Line crews clip a round fault indicator inside the cable compartment of a street transformer, facing the open front. Design what holds it on the flat steel front plate. The indicator's barrel is 50 mm across and reaches 25 mm behind its flange. A 3.5 mm peg, 33 mm from the barrel's axis, sets its angle: the crew choose among five settings 25° apart, from 40° to 140°, with 90° straight up. The load is only the indicator's weight and a push by hand. The compartment is damp but sheltered. Yearly need: 1,200.

The barrel needs free depth behind its flange, so the holder is a U of 2.5 mm sheet with both legs welded to the plate. It stands 32 mm out, which leaves 29.5 mm behind its face for the 25 mm barrel. Top and bottom stay open, so water drains away.

The face is 81 mm wide and 86 mm high. A 52 mm hole gives the barrel 1 mm of play all round. Five 4 mm holes on a 66 mm circle take the peg, with 5 mm of metal between them and the large hole. S235 welds to the plate and is powder-coated with it. Laser cutting makes every hole in the flat, and two bends finish the piece without a special tool.

CAD program (CadQuery, mm):

```python
"""Indicator bracket. The front plate's face is z = 0; z points out of it, and y points up."""

from math import cos, radians, sin
import cadquery as cq

SKIN_T = 2.5
SKIN_R = 2.5
INDICATOR_W = 81
INDICATOR_H = 86
INDICATOR_D = 32
INDICATOR_HOLE = 52
INDICATOR_CIRCLE, INDICATOR_ANGLES, INDEX_HOLE = 66, range(40, 141, 25), 4


def polar(radius, angle):
    return radius * cos(radians(angle)), radius * sin(radians(angle))


def block(width, depth, radius):
    """A block standing on z = 0, with its two long front edges rounded."""
    return (
        cq.Workplane("XY")
        .box(width, INDICATOR_H, depth, centered=(True, True, False))
        .edges("|Y and >Z")
        .fillet(radius)
    )


def channel(width, depth, thickness, radius):
    """A bent U with its legs on z = 0 and its back at z = depth."""
    return block(width, depth, radius + thickness).cut(
        block(width - 2 * thickness, depth - thickness, radius)
    )


bracket = (
    channel(INDICATOR_W, INDICATOR_D, SKIN_T, SKIN_R)
    .faces(">Z")
    .workplane(origin=(0, 0, INDICATOR_D))
    .hole(INDICATOR_HOLE, SKIN_T)
    .pushPoints([polar(INDICATOR_CIRCLE / 2, angle) for angle in INDICATOR_ANGLES])
    .hole(INDEX_HOLE, SKIN_T)
)

result = bracket
```
